The part closes the bottom and back of a washable cooking chamber. Datum: the top front edge of the frame's front rail, which is 30 mm deep.

- Side walls stand 456 mm apart. The back's inner face lies 688 mm behind the datum, and the deck 788 mm above it.
- Drain pipe, 32 mm outside, on the centre line, 518 mm back.
- M16 wash nozzle on the centre line, 348 mm back. It gives 5 litres a minute.
- The drawer's drip lip ends 8 mm back and 23 mm up, and slides out forward. What drips from it must stay inside.
- Make-up air arrives behind the back in a trap 420 mm wide, from 21 to 175 mm up. It needs at least 14,000 mm² of opening, and splashes in the trap must run back.
- Hoses lie 100 mm below the datum.
- Hot oil, salt and detergent; no crevices.
- 400 a year.

Floor and back are one sheet of 1.2 mm 304, because a seam at the lowest rear corner would collect grease. It is laser cut and bent five times.

From just behind the rail the floor falls 53 mm over 415 mm, about 7 degrees, to a level strip 120 mm long that holds the drain. Behind that it rises 18 mm to the back, so water runs in from both sides. The lowest point stays well above the hoses.

In front a 20 mm upstand catches the drips. The drawer's lip passes over it with 3 mm to spare.

The air enters through 18 slots of 130 x 7 mm, about 16,200 mm² in all. The lowest row starts level with the trap's floor, so splashes drain back through it.

The model, in build123d:

```python
"""Sump. Floor and back of the chamber.

The figures count from the cabinet's left side, its door faces and the ground; the brief's datum lies at y = 32, z = 505.
The solid's own origin is the drain's centre, on the upper face of the sheet.
"""

from collections import namedtuple
from math import atan2, pi, tan
from build123d import *

class Span(namedtuple("Span", "lo hi")):
    """From one coordinate to another."""

    mid = property(lambda self: (self.lo + self.hi) / 2)
    size = property(lambda self: self.hi - self.lo)

    def grown(self, by):
        return Span(self.lo - by, self.hi + by)


def around(mid, size):
    return Span(mid - size / 2, mid + size / 2)


SKIN = 1.21
FRAME_Y = Span(32, 788)
FRAME_Z = Span(111, 1293)
CHAMBER_X, CHAMBER_BACK = Span(72, 528), 720
SUMP = ((FRAME_Y.lo - SKIN, 505), (75, 505), (490, 452), (610, 452), (CHAMBER_BACK + SKIN, 470))  # underside, (y, z)
SUMP_UPSTAND = 525
DRAIN_Y = 550
DRAIN_D = 32
AIR_SLOT, AIR_SLOT_PITCH, AIR_SLOT_ROWS, AIR_SLOT_Z = (130, 7), (138, 14), 6, 530
TILT_XYZ = (CHAMBER_X.mid, 380, 962)
X, Y, Z = Vector(1, 0, 0), Vector(0, 1, 0), Vector(0, 0, 1)


def facing(way, across):
    """Gives places whose z points that way and whose x lies along across."""
    return lambda x=0, y=0, z=0: Plane((x, y, z), x_dir=across, z_dir=way).location


rear = facing(Y, -X)
CUT = Mode.SUBTRACT
SKETCH_PLANE = {"x": (Plane.YZ, X), "y": (Plane.XZ, Y), "z": (Plane.XY, Z)}


def datum(seat):
    """Lets a piece whose origin is seat be dimensioned from the datum of its assembly."""
    return Locations(seat.inverse())


def outline(points, corner=fillet):
    """A sketch through corners (u, v), or (u, v, size) where one is rounded or chamfered."""
    with BuildSketch(mode=Mode.PRIVATE) as sketch:
        with BuildLine():
            Polyline([p[:2] for p in points], close=True)
        make_face()
        for u, v, *size in points:
            if size and size[0]:
                corner(sketch.vertices().sort_by_distance((u, v, 0))[0], size[0])
    return sketch.sketch


def oblong(u, v, r=0):
    return outline([(u[0], v[0], r), (u[1], v[0], r), (u[1], v[1], r), (u[0], v[1], r)])


def push(sketch, axis, span, mode=Mode.ADD):
    """Extrudes a sketch, drawn in the other two coordinates, over a span of an axis."""
    plane, way = SKETCH_PLANE[axis]
    start = Pos(way * span[0]) * plane.location
    add([Solid.extrude(start * face, way * (span[1] - span[0])) for face in sketch.faces()], mode=mode)


def plate(axis, span, points, mode=Mode.ADD):
    push(outline(points), axis, span, mode)


def strip(axis, span, path, t, r=None):
    """Sheet bent along a path of sharp corners; it lies to the left of the path, or to the right if t is negative."""
    r, points = r or abs(t), [Vector(*p) for p in path]
    lefts = [Z.cross((b - a).normalized()) for a, b in zip(points, points[1:])]
    near, far = [], []
    for point, before, after in zip(points, lefts[:1] + lefts, lefts + lefts[-1:]):
        turn, other = before.cross(after).Z * t, point + (before + after) * t / (1 + before.dot(after))
        radii = (0, 0) if abs(turn) < 1e-6 else (r + abs(t), r) if turn > 0 else (r, r + abs(t))
        near.append((point.X, point.Y, radii[0]))
        far.append((other.X, other.Y, radii[1]))
    plate(axis, span, near + far[::-1])


def rods(places, d, span, mode=Mode.ADD):
    """Round bars along the z of each place."""
    add([place * Pos(0, 0, span[0]) * Solid.make_cylinder(d / 2, span[1] - span[0]) for place in places], mode=mode)


def holes(places, d, span=(-8, 8)):
    rods(places, d, span, CUT)


def windows(places, w, h, r=0, span=(-8, 8)):
    face = oblong(around(0, w), around(0, h), r).face()
    add([place * Pos(0, 0, span[0]) * Solid.extrude(face, Z * (span[1] - span[0])) for place in places], mode=CUT)


SUMP_AT = Pos(CHAMBER_X.mid, DRAIN_Y, SUMP[2][1] + SKIN)
SUMP_SLOPE = atan2(SUMP[2][1] - SUMP[1][1], SUMP[2][0] - SUMP[1][0])
WASH_AT = Pos(*TILT_XYZ[:2], SUMP[1][1] + (TILT_XYZ[1] - SUMP[1][0]) * tan(SUMP_SLOPE)) * Rot(SUMP_SLOPE * 180 / pi, 0, 0) * Pos(0, 0, SKIN)

with BuildPart() as part, datum(SUMP_AT):
    strip("x", CHAMBER_X, [(SUMP[0][0], SUMP_UPSTAND), *SUMP, (SUMP[-1][0], FRAME_Z.hi)], SKIN)
    holes([SUMP_AT], DRAIN_D + 0.2)
    holes([WASH_AT], 16.5)
    windows([rear(CHAMBER_X.mid + i * AIR_SLOT_PITCH[0], CHAMBER_BACK, AIR_SLOT_Z + k * AIR_SLOT_PITCH[1]) for i in (-1, 0, 1) for k in range(AIR_SLOT_ROWS)], *AIR_SLOT, 3)

result = part.part
```
